Pupils rest the heel of the right hand on the microscope's base while they focus. The base is cast aluminium and takes the lamp's heat, so the hand needs a poorly conducting surface, slightly proud of the paint.

The part fills a recess about 1.2 mm deep in the base's right shoulder, but only 0.6 mm at the front right corner, where the base also slopes down to the front. Take x forward and y right from the light axis, z up from the bench. The recess floor falls 8.5 degrees outward from z 64.8 at y 0, turns down at y 87.6 round a 2.3 mm radius, then leans out 3 degrees to a ledge at z 41.7. From above, its corners, taken up to z 66, are (-144.8, 27.4), (-20.9, 27.4), (0.4, 34.5), (38.6, 85.8) and (-125.1, 86.1), rounded 3.6 mm (the last, an inner corner, 2.4 mm), and it is open to the right. Below z 66 this outline narrows by 1 degree. Its floor carries the hand. Expect wiping with 70% ethanol. We need 20,000 a year.

The hand needs a poor conductor over a large, lightly loaded area. Moulded ABS gives that, and 20,000 a year pays for the mould. Ethanol on ABS is still to be tested.

The shell is 2 mm thick on top: 1.2 mm fills the recess and 0.8 mm stands proud. At the front right corner, where the recess is shallower, about 1.4 mm stands proud. The side is 1.8 mm thick at its lower edge and 2 mm higher up, so the walls stay even. The inside follows the recess floor, which carries the hand's weight, so the shell needs no ribs. It has no holes or clips either, as it is bonded on.

The inner side face leans 3 degrees. The mould's halves shut on each other along that slope, and a steeper one would rub. The outline narrows upward by 1 degree for release. That leaves a gap of 0.2 mm low down and up to 0.9 mm at the upper edge, so the rest drops in without fitting.

CAD program (build123d, mm):

```python
"""Right hand rest."""

from math import radians, tan
from build123d import *

DRAFT = 1
SHUT_OFF = 3  # lean of the edges along which a mould's halves shut on each other
BASE_SIDE = 90
BASE_RIM = 18
BASE_DRAFT = 2
ROOF_Z = 66
ROOF_SLOPE = 8.5
REST_PLAN = [(-144, 28), (-21, 28), (0, 35), (38, 86), (38, 95), (-124.5, 95), (-124.5, 86)]
REST_LOW, REST_SUNK, REST_PROUD = 42, 1.2, 0.8


def drafted(sketch, z, angle=DRAFT, plane=Plane.XY):
    """The sketch at z[0], narrowing toward z[1]."""
    solid = Solid.extrude_taper(sketch.face(), (0, 0, abs(z[1] - z[0])), angle)
    return plane.location * Pos(0, 0, z[0]) * (solid if z[1] > z[0] else solid.mirror(Plane.XY))


def shoulder(rise, low, lean=BASE_DRAFT):
    """The base's right shoulder from z = low upward, swollen by rise."""
    roof = lambda y: ROOF_Z + rise - y * tan(radians(ROOF_SLOPE))
    edge = BASE_SIDE + rise - (roof(BASE_SIDE) - BASE_RIM) * tan(radians(BASE_DRAFT))
    foot = edge + (roof(edge) - low) * tan(radians(lean))
    with BuildPart() as form:
        with BuildSketch(Plane.YZ) as outline:
            Polygon((0, low), (foot, low), (edge, roof(edge)), (0, roof(0)), align=None)
            fillet(outline.vertices().sort_by_distance((edge, roof(edge)))[0], 3.5 + rise)
        extrude(amount=200, both=True)
    return form.part


gap = 0

with BuildSketch() as plan:
    Polygon(*REST_PLAN, align=None)
    fillet(plan.vertices(), 3)
    if gap:
        offset(amount=gap + 0.3)
with BuildPart() as rest:
    add(shoulder(REST_PROUD, REST_LOW - gap))
    add(shoulder(-REST_SUNK, BASE_RIM, SHUT_OFF), mode=Mode.SUBTRACT)
    add(drafted(plan.sketch, (ROOF_Z, REST_LOW - 1) if gap else (REST_LOW - 1, ROOF_Z)), mode=Mode.INTERSECT)

result = rest.part
```
